The batter bottle of a pancake printer hangs in a moving carriage and is filled, emptied and washed daily. It must hold 0.45 kg of batter (1.07 kg/l). Datum: top of the plate it stands on, z = 0, on the bottle's axis.
- Plate: 2 mm thick, hole 14.5 mm, countersunk. It can be set 5 mm up or down in the carriage, whose heights are given for the middle setting.
- Carriage: hole 57.6 mm, z 43.3 to 45.5. Two seats there at radius 28.4 mm; a spring ball at z 39.5 presses the bottle on to them with 8 N.
- Nozzle: M8 thread 13.5 mm long, with a 13.6 mm collar that seals at z = -13.5.
- Cap: flat underside with a 64/56 mm gasket, 2.7 mm when squeezed. Inside the gasket a ring, 56.2 mm across, reaches 5.5 mm below the underside and centres the cap in the bottle's mouth. Two 30° lugs, radius 32.3 to 35.3 mm, have their top faces 5.2 mm below that underside; a quarter turn or less closes it.

Room above: 200 mm. Air pressure: -3 to +10 kPa. Food contact, warm washing. 2,000 a year.

Daily washing decides the shape: the top is fully open, so a brush reaches everything, and one long core can mould it. The material is polypropylene, safe with food and hot water.

At 56 mm across and 185.5 mm above its plate, the bottle holds about 420 ml to the rim, which is 0.45 kg. It widens by 0.6° a side for the core. That also brings it to 56.7 mm at the carriage's seats, give or take 0.1 mm as the plate is set, so it drops in freely and fits there. The wall is 1.5 mm. Collapse under suction would take about 2 × 1,300 / 0.84 × (1.5 / 58)³ = 0.05 MPa, far above 3 kPa.

A cone leads the batter to a 14 mm neck, drilled and tapped M8 after moulding. At the top, a 64 mm rim carries the gasket, and the 56.7 mm mouth takes the cap's ring. Two ears, 70 mm across and 2.5 mm thick, fill the space above the cap's lugs. Each has a 10° ramp to draw the cap down.

The model, in FreeCAD:

```python
"""Bottle. Heights count from the printer's table: the top of the plate, z = 0 in the brief, lies at REST_Z = 114.5."""

import math
import FreeCAD as App
import Part
from FreeCAD import Vector

UP = Vector(0, 0, 1)
DRAFT = 1
RIB_DRAFT = 0.6
PITCH = {2: 0.4, 2.5: 0.45, 3: 0.5, 4: 0.7, 8: 1.25}  # metric coarse threads
REST_Z = 114.5
BOTTLE_D, BOTTLE_WALL, SHOULDER_Z, SHOULDER_D = 56, 1.5, 124, 20
BOTTLE_TOP, NECK_D, NECK_Z, NECK_THREAD = 300, 14, 101, 8
RIM_D, RIM_T, EAR_D, EAR_ANGLE = 64, 2.5, 70, 36  # bayonet
RAMP = 10
EAR_RAMP = 1.5


def lean(height, draft):
    """How far a drafted wall leans over its height."""
    return height * math.tan(math.radians(draft))


def turned(points, arc=360, start=0):
    """A profile of (radius, z) revolved about z."""
    corners = [Vector(r, 0, z) for r, z in points]
    profile = Part.Face(Part.makePolygon(corners + corners[:1]))
    return profile.revolve(Vector(0, 0, 0), UP, arc).rotated(Vector(0, 0, 0), UP, start)


def ramp(radius, angle, z, rise, way):
    """The wedge that cuts a bayonet's lead-in into a face at z, from 2.5 inside a radius to 3.5 outside it. It is rise deep at the angle, and runs out round the axis along way."""
    run = way * abs(rise) / math.tan(math.radians(RAMP))
    middle = angle + math.degrees(run / 2 / radius)
    x = radius - 2.5
    corners = [Vector(x, run / 2, z), Vector(x, -0.6 * run, z + 1.1 * rise), Vector(x, -0.6 * run, z)]
    wedge = Part.Face(Part.makePolygon(corners + corners[:1])).extrude(Vector(6, 0, 0))
    return wedge.rotated(Vector(0, 0, 0), UP, middle)


def bottle_inside(wall):
    """The profile of what lies further than wall inside the bottle, down to its shoulder."""
    r = BOTTLE_D / 2 - wall
    return [(SHOULDER_D / 2 - wall / 2, REST_Z + wall), (r, SHOULDER_Z + wall / 2), (r + lean(BOTTLE_TOP - SHOULDER_Z - wall / 2, RIB_DRAFT), BOTTLE_TOP)]


def bottle_blank():
    """The bottle before its neck is tapped. It is open at the top for filling and washing; two ears take the cap."""
    outside, under, core = bottle_inside(0), BOTTLE_TOP - RIM_T, (NECK_THREAD - PITCH[NECK_THREAD]) / 2
    body = turned([(core - 0.3, NECK_Z), (NECK_D / 2 - lean(REST_Z - NECK_Z, DRAFT), NECK_Z), (NECK_D / 2, REST_Z), *outside,
                   *bottle_inside(BOTTLE_WALL)[::-1], (core - 0.1, REST_Z + BOTTLE_WALL / 2)])
    inner = outside[-1][0] - BOTTLE_WALL / 2
    ears = []
    for turn in (90, 270):  # the cap's lugs ride up the ears' ramps and squeeze the gasket
        ear = turned([(inner, under), (EAR_D / 2, under), (EAR_D / 2, BOTTLE_TOP), (inner, BOTTLE_TOP)], arc=EAR_ANGLE, start=turn - EAR_ANGLE / 2)
        ears.append(ear.cut(ramp((RIM_D + EAR_D) / 4, turn + EAR_ANGLE / 2, under, EAR_RAMP, -1)))
    rim = turned([(inner, under), (RIM_D / 2, under), (RIM_D / 2, BOTTLE_TOP), (inner, BOTTLE_TOP)])
    return body.multiFuse([*ears, rim]).removeSplitter()


bore = Part.makeCylinder(NECK_THREAD / 2, REST_Z + BOTTLE_WALL - NECK_Z, Vector(0, 0, NECK_Z))

result = bottle_blank().cut(bore).removeSplitter()
Part.show(result)
```
